- Closes the outer side of a toy robot's wheel gearbox and carries the wheel's main bearing. Two per robot, 40,000 a year.
- Datum: wheel axis at x 0, y 0; z outward from the motor's face, in mm. The case below ends at z 7.4.
- Output gear, acetal: tips 16.7 across, collar 10 across ending at z 11.4, then a journal running outward, which tapers from 8.0 to 7.9 at z 14.9.
- Intermediate gear at x 10.5: tips 16.7 across, outer end at z 11.1, on a fixed 2 mm steel pin that ends at z 12.6.
- Case screws, 2.2 x 6.5, at (-12.5, 0) and (21.5, 5.9); a locating hole of 2.2 at (21.5, -5.9).
- The robot's housing holds the gearbox between ribs 20 apart in y, with another rib face at z 12.75. Its wall has a slot 10.9 wide round the wheel axis, and the wheel turns beyond z 15.6.
- Load: 2.6 N at z 22.4, with the inner bearing centred at z 1.95. The motor, stalled, puts 0.1 N m on the output gear, whose teeth mesh at 8 mm radius, centred at z 9.95. 86 rpm, dry, indoors.

The wheel hangs outside its bearing, so the bearing sees more than the wheel's load: 2.6 x 20.4 / 11.2 = 4.7 N. The gear teeth push on it too: with the motor stalled, 0.1 / 0.008 / cos 20° = 13.3 N, of which 13.3 x 8 / 11.2 = 9.5 N reaches this bearing. At worst the two add up to 14.2 N. I carry the bore out through the housing's slot in a 10.8 mm bush that ends at z 14.8. That gives 3.3 mm of length and at most 14.2 / (8 x 3.3) = 0.54 MPa, little for a dry plastic bearing.

PA6 against the acetal journal keeps like plastics from rubbing. The bore tapers from 8.24 to about 8.15 mm, so it leaves the mould and still has play at its narrow end.

The rest is a shallow injection-moulded cap with 1.2 mm walls and face. Inside, a small boss at z 11.2 leaves the intermediate gear 0.1 mm of end play, and the face at z 11.5 does the same for the output gear's collar. A 1.6 mm flange takes the screws. The intermediate gear's pin enters a 2.05 mm hole through the boss and places the cover, and a moulded 2 mm peg in the locating hole keeps it from turning about the pin, so the axes line up before the screws are tightened.

The model, in build123d:

```python
"""Gearbox cover."""

from build123d import *

PITCH = 16
GAP = 0.1  # a side, between neighbours
WALL = 1.2
DRAFT = 0.6
CLEAR_D = 2.4
BOSS_D = 4.4
HALF = 2 * PITCH - GAP
MODULE = 0.5
PINION_TEETH = 10
WHEEL_TEETH = 32
CENTRES = MODULE * (PINION_TEETH + WHEEL_TEETH) / 2
BOX_Y, BOX_R, BOX_NOSE, BOX_PLATE, BOX_SEAM, BOX_T = 16.9, 10, 16.5, 1.2, 7.4, 12.7
BOX_SCREWS, BOX_PEG, EAR = [(-12.5, 0), (21.5, 5.9)], (21.5, -5.9), 1.6
LEVEL_1, LEVEL, WHEEL_FACE, PINION_FACE = 1.6, 2.4, 1.9, 2.8
PIN_D = 2
JOURNAL_D = 8
BUSH_D = 10.8
BUSH_END = HALF - BOX_Y - 0.2
CUT = Mode.SUBTRACT


def drafted(start, end, mode=Mode.ADD, angle=DRAFT, on=Plane.XY):
    """Extrudes the sketch just drawn from one height to the other, narrowing by the draft."""
    prisms = extrude(amount=abs(end - start), taper=angle, mode=Mode.PRIVATE).solids()
    prisms = [on.location * Pos(0, 0, start) * (p if p.center().Z * (end - start) > 0 else p.mirror(Plane.XY)) for p in prisms]
    if mode != Mode.PRIVATE:
        add(prisms, mode=mode)
    return prisms


def straight(start, end, mode=Mode.ADD, on=Plane.XY):
    """The same without draft, for seats, pin holes and low walls."""
    return drafted(start, end, mode, 0, on)


def discs(places, d):
    with BuildSketch() as sketch:
        with Locations(*places):
            Circle(d / 2)
    add(sketch.faces())


def turned(points, mode=Mode.ADD, places=((0, 0),), rounds=()):
    """Revolves an outline of (radius, height) about z at each place; rounds lists (corner, radius)."""
    with BuildSketch(Plane.XZ) as profile:
        Polygon(*points, align=None)
        for corner, radius in rounds:
            fillet(profile.vertices().sort_by_distance((*points[corner], 0))[0], radius)
    ring = revolve(profile.sketch, Axis.Z, mode=Mode.PRIVATE)
    if mode != Mode.PRIVATE:
        add([Pos(*place) * ring.solid() for place in places], mode=mode)
    return ring


def box_plan(length, inset=0):
    with BuildSketch() as plan:
        with Locations((length / 2, 0)):
            SlotCenterToCenter(length, 2 * (BOX_R - inset))
    return plan.face()


def box_ear():
    with BuildSketch() as ear:
        with Locations((BOX_SCREWS[0][0] + 1, 0)):
            SlotCenterToCenter(2, BOSS_D)
    return ear.face()


with BuildPart() as part:
    add([box_plan(BOX_NOSE), box_ear()])
    drafted(BOX_SEAM, BOX_SEAM + EAR, angle=1.5)
    add(box_plan(CENTRES, 0.08))
    drafted(BOX_SEAM + EAR, BOX_T, angle=1.2)
    add(box_plan(CENTRES, WALL))
    drafted(BOX_SEAM, BOX_T - BOX_PLATE, CUT, 1.2)
    discs([(CENTRES, 0)], PIN_D + 2)  # thrust face of the intermediate gear
    straight(BOX_T - BOX_PLATE, LEVEL_1 + 2 * LEVEL + WHEEL_FACE + PINION_FACE + 0.1)
    discs([(0, 0)], BUSH_D)
    straight(BOX_T, BUSH_END)
    turned([(0, BOX_SEAM), (PIN_D / 2, BOX_SEAM), (PIN_D / 2, BOX_SEAM - 2.2), (PIN_D / 2 - 0.3, BOX_SEAM - 2.5), (0, BOX_SEAM - 2.5)], places=[BOX_PEG])
    discs([(0, 0)], JOURNAL_D + 0.24)
    drafted(BOX_T - BOX_PLATE, BUSH_END, CUT, 0.8)
    for places, d in (([(CENTRES, 0)], PIN_D + 0.05), (BOX_SCREWS, CLEAR_D)):
        discs(places, d)
        straight(BOX_SEAM, BUSH_END, CUT)

result = part.part
```
